A quarter-turn valve joins a dosing cylinder first to the hopper, then to the filling hose. Design its turning part. Datum: where the horizontal turning axis crosses the ports' vertical axis; mm.

- Housing: bore 50, from 33 in front to 33 behind. Ports of 25 above (hopper) and below (cylinder). Outlet of 13 in the front end wall, 18 below the axis.
- PEEK bearings: front bore 9.94, face at 32.7, pocket floor at 39; rear bore 19.94, face at 31.
- Seal: O-ring 16 x 2.5 in a 20 bore, 45.5 behind.
- Actuator: face 60 behind. Its 9 mm square reaches 9.9 forward, turns with 3.7 N m and must take no thrust. From hopper to outlet it turns 90° clockwise, seen from the front.
- The cylinder must never be shut off from both sides.
- Up to 10 bar; food and cosmetics; 80 °C rinse.
- 360 a year.

Two passages in one barrel do the switching. A 25 mm cross bore joins hopper and cylinder. A quarter turn away, a side slot 14 mm wide and 9.9 mm deep runs out through the front end and joins cylinder and outlet. The bore leaves the cylinder's port after 60° of turn, but the slot opens at 44°, so the piston always has a way out.

It is turned from 316L, milled, then ground on its barrel. Hard chrome, 0.01 mm thick, gives the soft steel a wearing surface.

With the chrome, the journals have 0.06 mm of play in their bearings. The barrel, ground to 49.84 mm before chroming, has 0.14 mm in its bore, so it never rubs on the housing. It is 63.4 mm long and floats by 0.3 mm between the PEEK faces, which take the thrust.

The actuator's square enters a socket 10 mm deep. About 1 mm stays free at its floor. The socket is milled 9.12 mm wide, and chrome on its walls leaves 9.1 mm, so that the square slides in it with 0.1 mm of play. In a socket milled to the square's own 9.00 mm, chrome would leave 8.98 mm: the square would jam and pass thrust on to the actuator. Drilled reliefs at the socket's corners make room for the cutter.

The part in build123d (millimetres):

```python
"""Valve core. Hard chromed. As drawn its cross bore joins hopper and cylinder; a quarter turn, clockwise seen from the front (-y), brings the side slot between cylinder and outlet. One opens before the other shuts, so no piston is ever locked in."""

import math
from build123d import *

X, Y, Z = Vector(1, 0, 0), Vector(0, 1, 0), Vector(0, 0, 1)
O = (0, 0, 0)
SIDES = (-1, 1)
CUT = Mode.SUBTRACT


def at(point, way=Z, x=None):
    """The place whose z axis points along way, and whose x axis along x."""
    return Plane(Vector(point), x_dir=x or (Y if abs(Vector(way).X) > 0.9 else X), z_dir=way).location


def square(a, b=None, z=0, x=0, y=0):
    """The corners of a pattern a by b about (x, y)."""
    return [(x + i * a / 2, y + j * (b or a) / 2, z) for i in SIDES for j in SIDES]


def outline(points):
    """A face through corners (u, v) or (u, v, radius)."""
    corners, ends = [Vector(p[0], p[1]) for p in points], []
    for k, (p, here) in enumerate(zip(points, corners)):
        if len(p) < 3 or not p[2]:
            ends.append([here])
            continue
        back, ahead = (corners[k - 1] - here).normalized(), (corners[(k + 1) % len(points)] - here).normalized()
        half = math.acos(back.dot(ahead)) / 2
        leg = p[2] / math.tan(half)
        ends.append([here + back * leg, here + (back + ahead).normalized() * (p[2] / math.sin(half) - p[2]), here + ahead * leg])
    edges = []
    for before, this in zip(ends[-1:] + ends, ends):
        if (this[0] - before[-1]).length > 1e-6:
            edges.append(Edge.make_line(before[-1], this[0]))
        if len(this) == 3:
            edges.append(Edge.make_three_point_arc(*this))
    return Face(Wire(edges))


def rect(u0, u1, v0, v1, r=0):
    return [(u0, v0, r), (u1, v0, r), (u1, v1, r), (u0, v1, r)]


def prism(axis, points, a, b, mode=Mode.ADD):
    """An outline extruded from a to b along an axis. Its corners are (y, z) for X, (x, z) for Y and (x, y) for Z."""
    plane, way = {"X": (Plane.YZ, X), "Y": (Plane.XZ, Y), "Z": (Plane.XY, Z)}[axis]
    extrude(Pos(way * min(a, b)) * plane.location * outline(points), abs(b - a), dir=way, mode=mode)


def turned(points, mode=Mode.ADD, place=Location()):
    """A profile of corners (radius, z), revolved about the z axis of a place."""
    revolve(place * Plane.XZ.location * outline(points), Axis.Z.located(place), mode=mode)


def boss(points, way, d, length, mode=Mode.ADD):
    """Round bosses that rise from the points along way."""
    with Locations(*[at(p, way) for p in points]):
        Cylinder(d / 2, length, align=(Align.CENTER, Align.CENTER, Align.MIN), mode=mode)


def drill(points, way, d, depth):
    """Holes that go in at the points along way; tapped holes are drawn at the thread's diameter."""
    boss(points, way, d, depth, CUT)


VALVE_D = 90
CORE_D = 50
CORE_L = 66
PORT_D = 25
CORE_STEM = 20
COVER_T = 15
CORE_PLAY = 0.16
STEM_RING = (16, 2.5)
STEM_RING_Y = 45.5
CORE_PIVOT = 10
PIVOT_BUSH = (14, 6)
THRUST_T = 2
BUSH_PRESS, CORE_CHROME, RUNNING_PLAY = 0.06, 0.01, 0.06
BUSH_PLAY = BUSH_PRESS + 2 * CORE_CHROME + RUNNING_PLAY  # off the journals: a pressed bush passes all its interference on to its bore
BUSH_PROUD, END_FLOAT = 0.3, 0.3
DRIVE_SOCKET, SOCKET_RELIEF = 10, 3.4
ACTUATOR_SQUARE = 9
SOCKET_W = ACTUATOR_SQUARE + 0.1 + 2 * CORE_CHROME  # 9.1 once chromed, so that the square slides and passes no thrust on

nose, front, rear, end = 0.5 - CORE_L / 2 - PIVOT_BUSH[1], BUSH_PROUD + (END_FLOAT - CORE_L) / 2, (CORE_L - END_FLOAT) / 2 - THRUST_T, VALVE_D / 2 + COVER_T - 1
r, pivot, stem, flat = (CORE_D - CORE_PLAY) / 2, (CORE_PIVOT - BUSH_PLAY) / 2, (CORE_STEM - BUSH_PLAY) / 2, SOCKET_W / 2
with BuildPart() as core:
    turned([(0, nose), (pivot - 0.5, nose), (pivot, nose + 0.5), (pivot, front), (r - 0.5, front), (r, front + 0.5), (r, rear), (stem, rear), (stem, end - 1), (stem - 0.5, end), (0, end)], place=at(O, Y))
    turned(rect(STEM_RING[0] / 2, CORE_STEM / 2, STEM_RING_Y - 1.65, STEM_RING_Y + 1.65), CUT, at(O, Y))
    drill([(0, 0, -CORE_D / 2)], Z, PORT_D, CORE_D)
    prism("X", rect(-CORE_L, 10, -7, 7, 7), 15, CORE_D, CUT)
    prism("Y", rect(-flat, flat, -flat, flat), end - DRIVE_SOCKET, end, CUT)  # socket for the actuator's square, with room for the cutter at its corners
    drill([(x, end, z) for x, z, _ in square(SOCKET_W, SOCKET_W - SOCKET_RELIEF)], -Y, SOCKET_RELIEF, DRIVE_SOCKET)

result = core.part
```
